Crews change the drone's two battery packs through the bay's tail, often in gloves, so the door must open without tools. It also keeps the packs in.

Measure from the floor's top face and the bay's centreline. The 1.5 mm floor has four slots, 25 x 1.8 mm, centred at ±30 and ±86 mm, just behind the bay's end. The side walls end in flanges that reach 141 mm from the centreline, with captive M3 nuts at ±134 mm, 73 mm up. The packs' leads, 6.5 mm thick, come out above the door with their undersides 90 mm up and rise behind it to their sockets; unplugged, they hang down.

On a 3 g stop the packs, 11 kg together, push with 324 N through a foam strip 196 mm wide, centred 12 mm above the floor. One per aircraft, 100 a year.

The push comes low down, so the floor should take it. I make the door a tailboard: four tabs, 24 mm wide and 4 mm long, stand in the floor's slots, and two thumb screws only hold the top. By levers the tabs take 324 x 61 / 73 = 271 N.

It is 1 mm 5052, laser-cut, bent once and painted. The foot is its weak spot. The moment there is 271 N x 12 mm = 3.3 N m. Spread over the full 282 mm width it makes 70 MPa; if only the strips above the tabs carried it, 200 MPa, about the sheet's yield. The truth lies between, so a push test is due.

The top edge, 84 mm up, stays under the leads. It is bent outward into a 14 mm lip, which stiffens the sheet between the screws; its free edge is deburred, because the unplugged leads hang over it. Pointing outward, it also keeps clear of the packs. The lip's two free corners stand out only 14 mm inboard of the thumb screws, where square ones could catch a glove or cut a hand, so they are rounded to 3 mm.

CAD program (build123d, mm):

```python
"""Bay door. A tailboard: it is stood in the floor's slots, swung up against the packs and held by two thumb screws; its lip points outward.
It is drawn lying flat: y is the height, with the floor's top face at y = 432, and the inner face lies at z = 0, with +z pointing out of the bay"""

from build123d import *

BAY_Z = 432
BAY_FRONT_X = 141
PANEL_T = 1
RIVET_HOLE = 4.2
PANEL_RIVET_X = 134
PANEL_RIVET_Z = (473, 505, 521, 553)
DOOR_SCREW_Z, DOOR_TOP, DOOR_LIP, DOOR_LIP_X = PANEL_RIVET_Z[1], 516, 14, 120  # the packs' leads pass over the door's lip
DOOR_TAB = (24, 4)
DOOR_TAB_X = (30, 86)
CUT = Mode.SUBTRACT


def bent(points, t, plane):
    """The section of a bent sheet, from the corners of its middle line; the inside radius is one thickness."""
    with BuildSketch(plane) as section:
        with BuildLine():
            FilletPolyline(*points, radius=1.5 * t)
        trace(line_width=t)
    return section.sketch


DOOR_TABS = [s * x for s in (1, -1) for x in DOOR_TAB_X]
DOOR_HIGH = DOOR_TOP - 2 * PANEL_T


def door_plan():
    """The door under its lip, with its tabs."""
    with BuildSketch() as plan:
        with Locations((0, BAY_Z)):
            RectangleRounded(2 * BAY_FRONT_X, DOOR_HIGH - BAY_Z, 2, align=(Align.CENTER, Align.MIN))
        with Locations(*[(x, BAY_Z - DOOR_TAB[1]) for x in DOOR_TABS]):
            Rectangle(*DOOR_TAB, align=(Align.CENTER, Align.MIN))
        fillet(plan.vertices().group_by(Axis.Y)[0], 2)
        with Locations((PANEL_RIVET_X, DOOR_SCREW_Z), (-PANEL_RIVET_X, DOOR_SCREW_Z)):
            Circle(RIVET_HOLE / 2, mode=CUT)
    return plan.sketch


middle = DOOR_TOP - PANEL_T / 2
with BuildPart() as door:
    extrude(door_plan(), PANEL_T)
    extrude(bent([(DOOR_HIGH - 2, PANEL_T / 2), (middle, PANEL_T / 2), (middle, DOOR_LIP)], PANEL_T, Plane.YZ), DOOR_LIP_X, both=True)
    fillet(door.edges().filter_by(Axis.Y).group_by(Axis.Z)[-1], 3)  # the lip's free corners, near the hand that turns the thumb screws

result = door.part
```
